A formed plastic body shell has to hang on four posts inside it. Please design the rail that joins the shell's top flange to two of the posts; each robot has one at the front and one at the rear, 400 a year.

Take the posts' outer face and the flange's underside as datums, and the robot's middle for widths. The posts are 20 mm wide, at ±145 mm, each with an M5 thread 15 mm below the flange. The flange is held by M5 screws from above at ±208 mm, 14 mm out from the posts' face. Those screws must be usable with the shell on, when nobody can reach underneath. Stay within ±225 mm, where the shell's side begins.

Allow 100 N at each shell screw, for covers and a hand leaning on them. Dry indoor air.

One face must lie against the posts and another under the flange, at right angles. A standard 25 × 25 × 3 mm angle in 6063 does that with only sawing and drilling in a jig; a bent sheet would add an operation.

It is 440 mm long, so it runs 12 mm past each shell screw's middle. The upright leg has 5.5 mm clearance holes at ±145, 15 mm down. The flat leg has 6.4 mm holes at ±208 for pressed-in M5 clinch nuts, which can't turn or drop when the screws go in from above.

The ends overhang the posts by 63 mm: 100 N × 63 mm = 6.3 N m. At the post hole about 380 mm³ of section modulus remains, so the stress is about 17 MPa, small for this alloy. It is left bare, since it is hidden and dry.

The model, in FreeCAD:

```python
"""Shell rail."""

import FreeCAD as App
import Part
from FreeCAD import Vector

CLEAR = {3: 3.4, 4: 4.5, 5: 5.5, 6: 6.6, 8: 9}
CLINCH = {4: (5.4, 7.9, 2), 5: (6.4, 8.7, 2), 6: (8.7, 11.1, 4.1)}  # self-clinching nuts: shank, body, height
POST_X = 145
RAIL_LEG = 25
RAIL_T = 3
RAIL_L = 440
RAIL_SCREW_DROP, SHELL_SCREW_X, SHELL_SCREW_OUT = 15, 208, 14


def bore(d, depth, pos, direction):
    return Part.makeCylinder(d / 2, depth, pos, direction)


rail = Part.makeBox(RAIL_L, RAIL_LEG, RAIL_T, Vector(-RAIL_L / 2, 0, -RAIL_T))
rail = rail.fuse(Part.makeBox(RAIL_L, RAIL_T, RAIL_LEG, Vector(-RAIL_L / 2, 0, -RAIL_LEG))).removeSplitter()
holes = []
for k in (1, -1):
    holes.append(bore(CLEAR[5], RAIL_T, Vector(k * POST_X, RAIL_T, -RAIL_SCREW_DROP), Vector(0, -1, 0)))
    holes.append(bore(CLINCH[5][0], RAIL_T, Vector(k * SHELL_SCREW_X, SHELL_SCREW_OUT, 0), Vector(0, 0, -1)))
rail = rail.cut(holes)

result = rail
Part.show(result)
```
